Our toothed pulleys come without sides, so the belt could walk off. Design the side ring; two go on each pulley, 480 a year.

Measure from the end of the pulley's teeth, outward along the axis. The toothed body is 27.5 mm across and 26 wide, for a belt 25 wide whose back stands 1.7 mm above the teeth. Beyond the teeth is a plain aluminium hub, 20.0 mm across and 1.6 mm long. A bearing starts at 2.0 mm, and its outer ring stands still. The pulley turns in a pocket with rounded corners, which leaves a radius of 16.1 mm free around the hub.

The belt only leans lightly on the ring, at up to 1,350 rpm. The ring must run true, and it never has to come off.

A ring this small with a close bore is a turned part, and in 6061-T6 it matches the pulley's hub. The bore is 19.93 mm, 0.07 under the hub, so the ring is pressed on and needs no screw or glue.

The outside is 31 mm. The belt's back runs at 27.5 + 2 × 1.7 = 30.9 mm, so the ring just covers the belt's edge, and it keeps 0.6 mm from the pocket at the tightest place.

It is 1.5 mm thick. That leaves 0.5 mm to the standing bearing ring, and the hub stays 0.1 mm proud. The inner face is flat up to 27.5 mm, where it seats on the ends of the teeth. From there it slopes away by 0.4 mm to the rim, so a belt that comes in off centre is led back and doesn't catch an edge.

The part in FreeCAD (millimetres):

```python
"""Pulley flange."""

import FreeCAD as App
import Part
from FreeCAD import Vector

PULLEY_D = 27.5
HUB_D = 20
FLANGE_D, FLANGE_T, FLANGE_FLARE, FLANGE_PRESS = 31, 1.5, 0.4, 0.07


def half_section(*points):
    """The outline (radius, z) of a round piece, to revolve about Z."""
    corners = [Vector(r, 0, z) for r, z in points]
    return Part.Face(Part.makePolygon(corners + corners[:1]))


bore = (HUB_D - FLANGE_PRESS) / 2
outline = half_section((bore, 0), (PULLEY_D / 2, 0), (FLANGE_D / 2, FLANGE_FLARE), (FLANGE_D / 2, FLANGE_T), (bore, FLANGE_T))
piece = outline.revolve(Vector(0, 0, 0), Vector(0, 0, 1), 360)

result = piece
Part.show(result)
```
